Each of the two drive wheels of a 3.3 kg cleaning robot needs a short axle. Measured from the floor of the wheel hub's socket, its neighbours are:
- plastic hub: socket 4.46 mm square, 0 to 6 mm
- bronze bush, bored 6.04 mm: 6.6 to 16.6 mm
- plastic drive gear, bored 5.92 mm: 17.0 to 21.5 mm
- gear case cover: 21.7 mm.

The hub's floor is 1.6 mm thick with a 2.8 mm hole in its centre. The wheel must come off from that side with a screwdriver. The tyre puts up to 17 N on the axle at 5.4 mm, and the gear up to 0.5 N m. Hair and damp dust reach the hub. We need 600,000 a year.

The bush and gear ask for a plain 6 mm shaft, and the hub for a square end. I make it 21.5 mm long, so it ends flush with the gear and 0.2 mm short of the cover.

The square is 4.4 mm, about the largest that a 6 mm round gives, with its corners just clipped. At 0.5 N m it sees 500 / (0.208 × 4.4³) = 28 MPa in torsion before the tapped hole is taken off, which is low for steel. The plastic socket is the weaker side: over 6 mm of length, on flats that the clipped corners leave 4.08 mm wide, its pressure peaks near 3 × 500 / (6 × 4.08²) = 15 MPa.

An M2.5 thread, 6 mm deep, in the square end takes the hub's screw. The other end is pressed into the gear with 0.08 mm of interference; plastic creeps, so the grip at 0.5 N m is to be tested. Both ends are chamfered by 0.4 to lead in.

Cold heading suits it: the square is formed from the round without cutting, and low-carbon steel flows well. That steel rusts in damp dust, so the axle is nickel-plated; its 6 mm and 4.4 mm are measured over the nickel.

The part in FreeCAD (millimetres):

```python
"""Axle."""

import FreeCAD as App
import Part
from FreeCAD import Vector

SHAFT = 6
SQUARE = 4.4
SQUARE_L = 6
AXLE_L = 21.5


def spun(*corners):
    """A body of revolution about z from its half section (r, z)."""
    points = [Vector(r, 0, z) for r, z in corners]
    face = Part.Face(Part.makePolygon(points + points[:1]))
    return face.revolve(Vector(0, 0, 0), Vector(0, 0, 1), 360)


SHAFT_TAP = 6


def shaft_section(*end):
    """From the square end on z = 0 to the corners (r, z) of the other end."""
    return [(0, 0), (SHAFT / 2 - 0.4, 0), (SHAFT / 2, 0.4), *end, (0, end[-1][1])]


AXLE_SECTION = shaft_section((SHAFT / 2, AXLE_L - 0.4), (SHAFT / 2 - 0.4, AXLE_L))

shaft = spun(*AXLE_SECTION)

square = Part.makeBox(SQUARE, SQUARE, SQUARE_L, Vector(-SQUARE / 2, -SQUARE / 2, 0))
shaft = shaft.cut(Part.makeCylinder(SHAFT, SQUARE_L).cut(square))

shaft = shaft.cut(spun((0, 0), (1.25, 0), (1.25, SHAFT_TAP), (1.025, SHAFT_TAP), (1.025, SHAFT_TAP + 1), (0, SHAFT_TAP + 1.6)))

result = shaft
Part.show(result)
```
